Please design the arm that links the deck's fixed end to the lower stage of a two-stage lift table. Each table has two, so 800 a year.

Measure along the arm from its centre pin. Bosses of 49.8 mm diameter are welded through it at 0 and at 550 mm towards the lower end. Locking-screw bosses of 12 mm go through at 45 and 505 mm on the same side. At 550 mm the other way it turns on a sleeve 17.95 mm in diameter and 40.5 mm long, centred 274 mm from the table's middle. A 15 mm lug reaches into the arm there, its faces 258.5 and 273.5 mm from the middle. The deck's track lies 32.5 mm above that axis, and the arm swings from 6° to 51° to it.

Worst load: 2.7 kN down, square to the arm, at each end pin, held up at the centre. Keep it light; the table is hoisted.

The lug has to sit inside the arm's end, so the arm is a tube. I use 80 x 40 x 3 mm in S355, sawn, with ends and holes machined in one jig and powder coated after welding. The 40 mm width fits the 40.5 mm sleeve, and 34 mm inside takes the lug.

Bending peaks at the centre pin: 2.7 kN x 550 mm = 1.49 kNm. With the boss hole taken out, the section modulus is about 11,800 mm³, which gives 126 MPa. A 3 mm wall is enough.

Half the tube's depth is 40 mm, but the track is only 32.5 mm from the axle. The deck end is therefore cut on a slope that takes off 18 mm over 130 mm. The other end stops 35 mm past its pin, which leaves 10 mm beyond the boss.

The axle hole is drilled small and reamed to 18 mm after welding, in line with its partner.

CAD program (CadQuery, mm):

```python
"""Upper outer arm, drawn upside down: the centre pin is at the origin, the deck end at +X, and the side towards the deck's track at -Y."""

import cadquery as cq

HALF, ARM_H, ARM_W = 550, 80, 40
ARM_WALL = 3
ARM_FOOT = [(HALF - 120, -ARM_H / 2), (HALF + 10, -22), (HALF + 22, -10), (HALF + 22, 12), (HALF - 5, ARM_H / 2)]
ARM_TIP = [(5 - HALF, ARM_H / 2), (-HALF - 35, 18), (-HALF - 35, -18), (5 - HALF, -ARM_H / 2)]
BOSS_D = 50
FLAG_REACH = 45
SCREW_BOSS_D = 12
AXLE_D = 18

ARM_HOLES = [(-HALF, 0), (0, 0)]
AXLE_HOLE = (HALF, 0)
FLAG_HOLES = [(x, 0) for x in (-FLAG_REACH, FLAG_REACH - HALF)]


def box_tube(width, height, wall, length):
    """A rounded box tube along X, centred on the origin."""
    outer = cq.Workplane("XY").box(length, width, height).edges("|X").fillet(1.5 * wall)
    inner = (
        cq.Workplane("XY")
        .box(length, width - 2 * wall, height - 2 * wall)
        .edges("|X")
        .fillet(wall / 2)
    )
    return outer.cut(inner)


outline = cq.Workplane("XY").polyline([*ARM_FOOT, *ARM_TIP]).close().extrude(ARM_W, both=True)

result = (
    box_tube(ARM_H, ARM_W, ARM_WALL, 2 * HALF + ARM_H)
    .intersect(outline)
    .copyWorkplane(cq.Workplane("XY", origin=(0, 0, ARM_W / 2)))
    .pushPoints(ARM_HOLES)
    .hole(BOSS_D)
    .pushPoints([AXLE_HOLE])
    .hole(AXLE_D)
    .pushPoints(FLAG_HOLES)
    .hole(SCREW_BOSS_D + 0.2)
)
```
